- Holds a satellite receiver level in a drone's nose, antenna toward the sky side, and lets it be taken out with its mount.
- Datum: the receiver's centre; heights from the deck it stands on.
- Receiver: board 18 x 18 x 2.5, with a 15 mm square antenna 4 high on top. A tongue 9 wide runs out to 14 from the centre on the -X side and carries the plug.
- Deck: flat, 26 wide across X. Two M2 threads at (10, 15) and (-10, -15); the screws are M2 x 5 and need at least 2.5 of thread.
- Room: 30 wide, 40 long, 13 high.
- Apart from the two screws, nothing conductive beside or above the antenna.
- Load: 5 g of receiver, and about 10 N when the plug is pushed in toward +X.
- Three craft a year, one each.

A receiver needs a frame that radio waves ignore, so plastic is the choice. For three a year it is printed in ASA, lying on its plate with the pocket open upward and no supports.

The pocket is 18.4 square, 0.2 clear on each side. Its rim rises 3 above the plate. That keeps the 2.5 mm board from sliding and leaves the antenna 3.5 above the rim. The rim doesn't grip the board, so thin double-sided tape underneath holds it down on the plate. The 10 N from the plug goes into the rim opposite, which is 1.6 thick.

On the -X side the rim has a gap 9.4 wide for the tongue. The top inner edges are chamfered 0.4 to lead the board in.

The plate is 27 x 37 and 2 thick, so an M2 x 5 screw keeps 3 mm of thread. The screws stand at opposite corners, outside the rim, and can be reached with the receiver in place.

CAD program (build123d, mm):

```python
"""Satellite holder."""

from build123d import *

SIDES = (1, -1)
FIT = 0.2  # play a side where prints push together
LEAD_IN = 0.4
CLEAR = {2: 2.4, 2.5: 2.9, 3: 3.4}  # clearance holes by thread
CRADLE_W = 26
GPS_W = 18
HOLDER_T, HOLDER_WALL, HOLDER_H, HOLDER_SCREW = 2, 1.6, 5, (10, 15)
HOLDER_HOLES = [(s * HOLDER_SCREW[0], s * HOLDER_SCREW[1]) for s in SIDES]

pocket = GPS_W + 2 * FIT
with BuildPart() as holder:
    with BuildSketch():
        RectangleRounded(CRADLE_W + 1, 2 * HOLDER_SCREW[1] + 7, 3)
        with Locations(*HOLDER_HOLES):
            Circle(CLEAR[2] / 2, mode=Mode.SUBTRACT)
    extrude(amount=HOLDER_T)
    with BuildSketch(Plane.XY.offset(HOLDER_T)):
        RectangleRounded(pocket + 2 * HOLDER_WALL, pocket + 2 * HOLDER_WALL, HOLDER_WALL)
        Rectangle(pocket, pocket, mode=Mode.SUBTRACT)
        Rectangle(pocket, GPS_W / 2 + 2 * FIT, align=(Align.MAX, Align.CENTER), mode=Mode.SUBTRACT)  # for the socket
    extrude(amount=HOLDER_H - HOLDER_T)
    chamfer(holder.edges().group_by(Axis.Z)[-1].filter_by(lambda e: max(abs(e.center().X), abs(e.center().Y)) < pocket / 2 + 0.01), LEAD_IN)

result = holder.part
```
